Two proximity switches tell a pallet truck when its lifting frame is at the bottom and at the top. They need a holder on the fixed chassis.

- Mounting face: the flat front of an upright bar, with two M6 threads 100 apart, one above the other. Take the point midway between them as datum.
- Target: a screw head on the lifting frame. Its end face is 36 mm from the threads' line, toward the truck's middle, and its axis is 32 behind the mounting face. It passes 60 below and 60 above the datum at the ends of the lift.
- The switches are M12 x 1 barrels, 50 long, lying across the truck with their faces toward the side wall, 39 from the threads' line. Each has two nuts, 18 across flats and 6 thick.
- The gap to the target is 3 mm, to be set at assembly.
- The lifting frame's cheek lies 14 to 26 from the threads' line, on the same side, and must pass freely.
- Indoors; no load but vibration. 200 a year.

The mounting face looks forward and the switches look sideways, so one right-angle bend joins the two directions. A 3 mm S235 sheet, 152 high, is laser-cut and bent once; zinc protects it.

The foot lies on the front of the bar with two 6.6 mm holes, 60 from the switch leg's far face. That puts the leg well inside the lifting frame's cheek, with room for the switch's front nut. The leg runs back beside the cheek and carries two 12.5 mm holes, 120 apart, which is the full lift. They sit 35 from the foot's front face: 32 to the target plus the sheet's own 3.

The holes are plain, not tapped. Each barrel is clamped by a nut on either side, so the 3 mm gap is set by turning the nuts. The leg ends 16 beyond the holes' centres, enough for the nuts to seat fully.

The part in build123d (millimetres):

```python
"""Switch bracket. Screwed to the front of the left upright, and bent back beside the fork frame's cheek.

x runs toward the side wall, y up and z to the rear. The origin is level with the brief's datum, 60 from it toward the truck's middle and 3 in front of the mounting face."""

from build123d import *

CLEAR = {3: 3.4, 4: 4.5, 5: 5.5, 6: 6.6, 8: 9, 10: 11}  # clearance holes, ISO 273 medium
SIDES = (-1, 1)
WALL_X = 342
MOUNT_T = 3
DECK_BACK = 398
UPRIGHT_W = 60
LIFT = 120
FLAG_AT = (430, 470)
SWITCH_BRACKET_X = 252
SWITCH_SCREWS = 100


def bent(points, t, r):
    """Section of a sheet that lies to the left of the line through points; r is the inside radius."""
    line = [Vector(*p) for p in points]
    ways = [(b - a).normalized() for a, b in zip(line, line[1:])]
    lefts = [Vector(-w.Y, w.X) for w in ways]
    mitres = [c + (m + n) * (t / (1 + m.dot(n))) for c, m, n in zip(line[1:], lefts, lefts[1:])]
    with BuildSketch() as section:
        Polygon(*line, line[-1] + lefts[-1] * t, *reversed(mitres), line[0] + lefts[0] * t, align=None)
        for corner, mitre, u, v in zip(line[1:], mitres, ways, ways[1:]):
            outside, inside = (corner, mitre) if u.cross(v).Z > 0 else (mitre, corner)
            fillet(section.vertices().sort_by_distance(inside)[0], r)
            fillet(section.vertices().sort_by_distance(outside)[0], r + t)
    return section.sketch


UPRIGHT_X = WALL_X - UPRIGHT_W / 2


def angle_bracket(width, foot, height, t, r, foot_holes, foot_d, holes, d):
    """A leg along z on x = 0 to t, with a foot toward +x."""
    with BuildPart() as bracket:
        with BuildSketch(Plane.XZ):
            add(bent([(0, height), (0, 0), (foot, 0)], t, r))
        extrude(amount=width / 2, both=True)
        with BuildSketch():
            with Locations(*foot_holes):
                Circle(foot_d / 2)
        extrude(amount=t, mode=Mode.SUBTRACT)
        with BuildSketch(Plane.YZ):
            with Locations(*holes):
                Circle(d / 2)
        extrude(amount=t, mode=Mode.SUBTRACT)
    return bracket.part


foot, reach = UPRIGHT_X - SWITCH_BRACKET_X, FLAG_AT[0] - DECK_BACK + MOUNT_T
screws, switches = [(foot, s * SWITCH_SCREWS / 2) for s in SIDES], [(s * LIFT / 2, reach) for s in SIDES]

result = angle_bracket(LIFT + 32, foot + 14, reach + 16, MOUNT_T, MOUNT_T, screws, CLEAR[6], switches, 12.5)
```
